This part holds a slide-in power supply in its bay and lets a thumb release it, with 20 N at most. Millimetres: x from the panel's face, y inward from the left wall's outer face, z from the latch's mid-height.

The wall is 0.8 thick. It has two 4.8 mm collars at x −52 and −68, z 0, and slots from x −14 to −3.5 between z 5.9 and 8.9, above and below. Through them the part must stand at least 2 mm out behind the bay's sheet, whose edge is at x −3.5, and must ride in by itself when the unit is pushed home.

The panel's edge at y 6 limits inward travel. The opening to the front is 13 high. Outside, the part carries a moulded thumb tab from x 10.5 to 33, 4 thick and centred on y 6.3; the thumb presses at x 24. While the mains cord's C13 plug is in, its near side at y 9.5 must stop the tab before the catches let go. Latched, the unit may be pulled with 80 N. We need 200,000 a year, unplated.

A single strip can be spring, latch and lever at once. It is 420 stainless, 12 x 1 mm, stamped and bent soft because the catches turn on 1.5 mm radii, then hardened. It needs no plating.

The riveted end widens to 20 mm, where the 4.9 mm holes weaken it. Both catches are bent from the strip's edges and stand 2.6 mm out. Their fronts are square to hold, and their backs slope at 27° to ride in. The slope starts inside the wall, so the bay's edge cannot meet a step.

With the root at x −48, the thumb's lever is 72 mm. Sinking the catches 2.6 mm takes about 12 N, or 15 N with 1° of preload against the wall. An 80 N pull is 40 N on each catch, in the plane of its metal.

Ahead of the panel the strip steps inward to y 6.3 and ends in a 12 mm blade. Two 3 mm holes let the tab's plastic run through and lock.

The part in FreeCAD (millimetres):

```python
"""Latch spring, drawn as it lies on the wall. Free, it is bent 1 degree outward (to -y) at LATCH_ROOT, for the preload."""

import math

import FreeCAD as App
import Part
from FreeCAD import Vector

T = 0.8  # sheet
STRIP_W, STRIP_T, STRIP_R, RIVETS_X = 12, 1, 1.5, [-68, -52]
STRIP_END, PAD_W, PAD_TAPER = -74, 20, 6  # the riveted end
RIVET_D = 4
CATCH_X = -4
CATCH_L = 9.5
CATCH_H = 2.6
CATCH_LAND = 3.2
NOSE_L, NOSE_TURN = 2.5, 50  # the ramp begins inside the wall, and runs round so much of the catch's bend
CRANK_X = 7.6
BLADE_L, BLADE_HOLE, BLADE_HOLES_X = 16, 3, [5, 11]  # inside the tab
LATCH_ROOT = -48
TAB_X = 10.5
BLADE_Y = 6.3  # the tab stands 1.2 off a C13 plug 21 thick, which blocks its travel

X, Y, Z = Vector(1, 0, 0), Vector(0, 1, 0), Vector(0, 0, 1)


def bend(start, along, outside, r=STRIP_R, t=STRIP_T):
    """The section of a right-angle bend about a line through start, ready to extrude."""
    reach, s = r + t, math.sqrt(0.5)
    middle = Vector(outside).normalize()
    side = along.cross(middle)
    first, last = (middle - side) * s, (middle + side) * s
    edges = [
        Part.LineSegment(start + first * r, start + first * reach),
        Part.Arc(start + first * reach, start + middle * reach, start + last * reach),
        Part.LineSegment(start + last * reach, start + last * r),
        Part.Arc(start + last * r, start + middle * r, start + first * r),
    ]
    return Part.Face(Part.Wire([e.toShape() for e in edges]))


half, back, root = STRIP_W / 2, T + STRIP_T, T - STRIP_R
knee, elbow, blade = CRANK_X - STRIP_R, CRANK_X + STRIP_T + STRIP_R, BLADE_Y + STRIP_T / 2
nose = CATCH_X - CATCH_L

# widened where the rivets weaken it
outline = [
    (STRIP_END, -PAD_W / 2),
    (LATCH_ROOT, -PAD_W / 2),
    (LATCH_ROOT + PAD_TAPER, -half),
    (knee, -half),
    (knee, half),
    (LATCH_ROOT + PAD_TAPER, half),
    (LATCH_ROOT, PAD_W / 2),
    (STRIP_END, PAD_W / 2),
]
points = [Vector(x, T, z) for x, z in outline]
strip = Part.Face(Part.makePolygon(points + points[:1])).extrude(Y * STRIP_T)
corners = [
    e for e in strip.Edges
    if e.BoundBox.YLength > STRIP_T / 2 and e.BoundBox.XMax < knee - 1
]
strip = strip.makeFillet(3, corners)
for x in RIVETS_X:
    strip = strip.cut(Part.makeCylinder((RIVET_D + T + 0.1) / 2, STRIP_T, Vector(x, T, 0), Y))

riser = Part.makeBox(
    STRIP_T, blade - back - STRIP_T - 2 * STRIP_R, STRIP_W, Vector(CRANK_X, back + STRIP_R, -half)
)

# the tab's plastic runs through its holes
tongue = Part.makeBox(
    TAB_X + BLADE_L - elbow, STRIP_T, STRIP_W, Vector(elbow, blade - STRIP_T, -half)
)
corners = [
    e for e in tongue.Edges
    if e.BoundBox.YLength > STRIP_T / 2 and e.BoundBox.XMin > elbow + 1 and e.BoundBox.ZLength < 1
]
tongue = tongue.makeFillet(3, corners)
for x in BLADE_HOLES_X:
    tongue = tongue.cut(
        Part.makeCylinder(BLADE_HOLE / 2, STRIP_T, Vector(TAB_X + x, blade - STRIP_T, 0), Y)
    )

# catches, square in front
outline = [
    (nose + NOSE_L, root),
    (CATCH_X - CATCH_LAND, -CATCH_H),
    (CATCH_X - 0.5, -CATCH_H),
    (CATCH_X, 0.5 - CATCH_H),
    (CATCH_X, root),
]
points = [Vector(x, y, half + STRIP_R) for x, y in outline]
catch = Part.Face(Part.makePolygon(points + points[:1])).extrude(Z * STRIP_T)
catch = catch.fuse(bend(Vector(nose, root, half), X, Y + Z).extrude(X * CATCH_L)).removeSplitter()

heel = Vector(nose + NOSE_L, root, half)
ramp_l = NOSE_L + 0.01
helix = Part.makeHelix(ramp_l * 360 / NOSE_TURN, ramp_l, STRIP_R)
helix.Placement = App.Placement(heel, App.Rotation(Y, -90))
section = bend(heel, X * -1, Z - Y, STRIP_R / 2, 2 * STRIP_T)
beyond = Part.Wire(helix).makePipeShell([section.OuterWire], True, True)
catch = catch.cut(beyond)

latch = strip.multiFuse([
    catch,
    catch.mirror(Vector(0, 0, 0), Z),
    bend(Vector(knee, back + STRIP_R, -half), Z, X - Y).extrude(Z * STRIP_W),
    riser,
    bend(Vector(elbow, blade - STRIP_T - STRIP_R, -half), Z, Y - X).extrude(Z * STRIP_W),
    tongue,
])

result = latch.removeSplitter()
Part.show(result)
```
